Datum: the middle of the stored rings, on this part's top face; -y is toward the operator.

- Floor of a drawer for three wafer rings of 210 mm diameter, which slide in from +x and must stop on centre; 150 a year.
- Two grooved sides stand on it, screwed from above with M4 at x = ±70, y = ±112.
- It rides on two ball slides with M4 holes at x = -85 and -30, y = -86, -11 and 64.
- The operator pulls it 190 mm out by hand, with up to 50 N.
- An inductive sensor at x = -57.5, y = 116 looks up, 4 mm below the top face, and must see the drawer only when it is home.
- A fixed beam begins at y = 123, from z = 38 up. Open dies pass 14 mm below the top face.
- Clean room; no flaking coat.

The floor, the rings' stop and the handle can be one folded sheet. I use 3 mm stainless 430: it needs no coat over the dies, and being magnetic it gives an inductive sensor more range than 304 would. The sensor then looks at it across 1 mm.

At x = -105, the rings' radius, a tab 94 wide folds up 42 mm and stops all three. In front, a tongue 90 wide ends in a 30 mm upturned handle. A pull of 50 N at its top bends its root with 50 × 31.5 = 1.6 N·m, which is 12 MPa.

The rear edge lies at y = 119, only 3 mm past the sensor's middle, so a short pull uncovers it. All ten screw holes are tapped M4 in the sheet, with about four turns each. No nuts hang over the dies. A window of 82 x 176 takes out 0.33 kg.

The model, in FreeCAD:

```python
"""Cassette floor. Its left flange stops the rings, its front one is the handle. Its top is at z = 0."""

import math
import FreeCAD as App
import Part
from FreeCAD import Vector


def grid(across, along):
    return [(a, b) for a in across for b in along]


def both(size, about=0):
    return (about - size, about + size)


def moved(points, a=0, b=0):
    return [(p + a, q + b) for p, q in points]


SLIDE_Y = (6, 236)
RUNNER_HOLES = (35, 110, 185)
HOOP_D = 210
STORE_AT = (-400, 548, 874)  # the datum's place in the machine's own axes: the middle of the rings, on this floor's top face
CASSETTE_T, CASSETTE_HALF, CASSETTE_WINDOW = 3, 119, ((0, 82), both(88))
STORE_X = (-505, -410)
STORE_SLIDES = grid(both(27.5, sum(STORE_X) / 2), (STORE_AT[1] - sum(SLIDE_Y) / 2,))
STORE_H = 42
STORE_HOLES = grid(both(70), both(HOOP_D / 2 + 7))


def block(x, y, z, corner=0):
    """A box between the limits x, y and z; its upright edges rounded (corner)."""
    box = Part.makeBox(x[1] - x[0], y[1] - y[0], z[1] - z[0], Vector(x[0], y[0], z[0]))
    if corner:
        upright = [e for e in box.Edges if e.BoundBox.ZLength > (z[1] - z[0]) / 2]
        box = box.makeFillet(corner, upright)
    return box


def flange(start, out, along, t, height):
    """A bend and its upright leg, t thick, on the sheet's edge from start along the vector along.
    The bend's inner radius is t; height is measured from the sheet's top face."""
    def at(a, z):
        return start + out * a + Vector(0, 0, z)

    s = math.sqrt(0.5)
    section = Part.Wire([
        Part.Arc(at(0, 0), at(t * s, t - t * s), at(t, t)).toShape(),
        Part.makeLine(at(t, t), at(t, height)),
        Part.makeLine(at(t, height), at(2 * t, height)),
        Part.makeLine(at(2 * t, height), at(2 * t, t)),
        Part.Arc(at(2 * t, t), at(2 * t * s, t - 2 * t * s), at(0, -t)).toShape(),
        Part.makeLine(at(0, -t), at(0, 0)),
    ])
    return Part.Face(section).extrude(along)


def store_slide_holes(holes):
    return [(x, y + along) for x, y in STORE_SLIDES for along in holes]


t = CASSETTE_T
half, stop, side = CASSETTE_HALF, -HOOP_D / 2, -HOOP_D / 2 - CASSETTE_T
front = -half - 32

# The sheet ends where the bends start, with a relief of t at each end of the left flange
floor = block((side, HOOP_D / 2), (-half, half), (-t, 0), corner=10)
floor = floor.fuse(block((-45, 45), (front + t, -half), (-t, 0)))
floor = floor.cut(block((side - 1, stop + t), (-50, 50), (-t - 1, 1)))

left_flange = flange(Vector(stop + t, -50 + t, 0), Vector(-1, 0, 0), Vector(0, 100 - 2 * t, 0), t, STORE_H)
handle = flange(Vector(-45, front + t, 0), Vector(0, -1, 0), Vector(90, 0, 0), t, 30)
floor = floor.multiFuse([left_flange, handle]).removeSplitter()

floor = floor.cut(block(*CASSETTE_WINDOW, (-t - 1, 1), corner=15))
for x, y in STORE_HOLES + moved(store_slide_holes(RUNNER_HOLES), -STORE_AT[0], -STORE_AT[1]):
    floor = floor.cut(Part.makeCylinder(4 / 2, t + 2, Vector(x, y, -t - 1)))

result = floor
Part.show(result)
```
